A spraying drone of up to 99 kg lands on two skid loops. A brace ties each opposite pair of legs, so that they can't spread or fold inward.

- At the brace's height the legs' centrelines are 400 mm apart. The legs are 26 mm tubes and lean inward toward the top by 6.5°.
- A two-piece clamp on each leg grips the brace in a round bed of 18.05 mm, which reaches 48 mm from the leg's centreline.
- The brace must not touch the legs.
- Load: 500 N along the brace, either way, when one skid catches in a sideways landing at 2 g.
- Mud, fertiliser and daily washing.
- It should be replaceable in the field.
- Quantity: 40,000 a year.

A straight tube does this with no tooling at all. I take 6061-T6, 18 mm across to suit the clamp's bed, with a 1.5 mm wall, saw it square and powder coat it.

Its length is 370 mm. Each end then stops 15 mm from a leg's centreline, about 1 mm short of the leg's surface at the closest point, and 33 mm remain inside each clamp.

In compression the risk is buckling. With I = 2,670 mm⁴ and both ends taken as pinned, the limit is π² × 69,000 × 2,670/370² = 13 kN, against 500 N. A thinner wall would carry the load too, but this tube also has to stand being gripped by the clamps and knocked by stones.

There are no holes, so nothing weakens it and either end fits either leg.

The part in CadQuery (millimetres):

```python
"""Cross brace."""

import math
import cadquery as cq

SKID_Y = 223
SKID_LEAN = 6.5
BRACE_D, BRACE_WALL, BRACE_Z, BRACE_GAP = 18, 1.5, 202, 15


def tan(degrees):
    return math.tan(math.radians(degrees))


brace_length = 2 * (SKID_Y - BRACE_Z * tan(SKID_LEAN) - BRACE_GAP)

bore = BRACE_D - 2 * BRACE_WALL
outside = BRACE_D
start = -brace_length / 2
end = brace_length / 2

result = (
    cq.Workplane("XY")
    .workplane(offset=start)
    .circle(outside / 2)
    .circle(bore / 2)
    .extrude(end - start)
)
```
